- Job: holds the fixed upright spindle on which a glass manipulator's arm slews, on top of its floor column.
- Datum: the column's top face, on the slew axis.
- Below: a 15 mm flange plate lies on the datum and is welded to this part. It and the column's top plate both have a 90.3 mm bore to centre in.
- Inside: the spindle's foot, 75.08 mm across, from 10 to 130.2 mm up, held by interference. An 80 mm shoulder rests on this part's top at 130.2 mm.
- A radial M12 screw at 108 mm locks the spindle.
- On top: a brake disc with six M6 screws on a 95 mm circle.
- Load: 2 kNm of tipping from any side, and 212 Nm of braking torque.
- Dry hall; 150 a year.

The spindle's foot sets the 75 mm bore, and the 0.08 mm of interference holds it over 120 mm of length. Everything else is wall. I take 114 mm outside, which leaves 19.5 mm. The M6 threads for the disc then sit near the middle of the wall, with 6.5 mm of steel outside them and 7 mm inside.

That wall is strong as well: 2 kNm over 118,000 mm³ is 17 MPa, and still under 20 MPa through the M12 hole. Braking puts about 740 N on each disc screw.

The lower end steps down to 90 mm. It passes the flange plate and enters the column's top plate by 5 mm, so one turned diameter centres both. The 114 mm shoulder rests on the flange and gives the weld its corner.

S355 hollow bar suits: it welds well and little has to be bored away. The part is turned, then drilled and tapped in a jig.

The model, in OpenSCAD:

```openscad
// Pedestal.

$fn = 96;
eps = 0.01;

// Threads: diameter, pitch, drill
M6 = [6, 1, 5];
M12 = [12, 1.75, 10.2];

EDGE = 0.5;
PEDESTAL_FLANGE_T = 15;
FLANGE_PILOT = 90;
DISC_T = 5.6;
PEDESTAL_D = 114;
SLEW_DISC_Z = 133;
SPINDLE_FOOT = 75;
PEDESTAL_H = SLEW_DISC_Z - DISC_T / 2;
PILOT_Z = -5;
SLEW_DISC_SCREWS = 6;
SLEW_DISC_SCREW_R = 47.5;
LOCK_SCREW_Z = 108;

// A tapped hole along +z, ending in the point of a 118 degree drill.
module tapped(thread, depth) {
    r = thread[0] / 2;
    drill_r = thread[2] / 2;
    drilled = depth + 3 * thread[1];
    rotate_extrude()
        polygon([
            [0, -eps],
            [r, -eps],
            [r, depth],
            [drill_r, depth],
            [drill_r, drilled],
            [0, drilled + drill_r / tan(59)]
        ]);
}

// The turned piece, with every proud edge chamfered.
module turned() {
    pilot_r = FLANGE_PILOT / 2;
    outer_r = PEDESTAL_D / 2;
    bore_r = SPINDLE_FOOT / 2;
    rotate_extrude($fn = 240)
        polygon([
            // outside
            [pilot_r - EDGE, PILOT_Z],
            [pilot_r, PILOT_Z + EDGE],
            [pilot_r, PEDESTAL_FLANGE_T],
            [outer_r - EDGE, PEDESTAL_FLANGE_T],
            [outer_r, PEDESTAL_FLANGE_T + EDGE],
            [outer_r, PEDESTAL_H - EDGE],
            [outer_r - EDGE, PEDESTAL_H],
            // bore
            [bore_r + EDGE, PEDESTAL_H],
            [bore_r, PEDESTAL_H - EDGE],
            [bore_r, PILOT_Z + EDGE],
            [bore_r + EDGE, PILOT_Z]
        ]);
}

difference() {
    turned();

    // slewing disc screws
    for (k = [0 : SLEW_DISC_SCREWS - 1])
        rotate([0, 0, 360 * k / SLEW_DISC_SCREWS])
            translate([SLEW_DISC_SCREW_R, 0, PEDESTAL_H])
                rotate([180, 0, 0])
                    tapped(M6, 13);

    // lock screw
    translate([0, -PEDESTAL_D / 2, LOCK_SCREW_Z])
        rotate([-90, 0, 0])
            tapped(M12, 25);
}
```
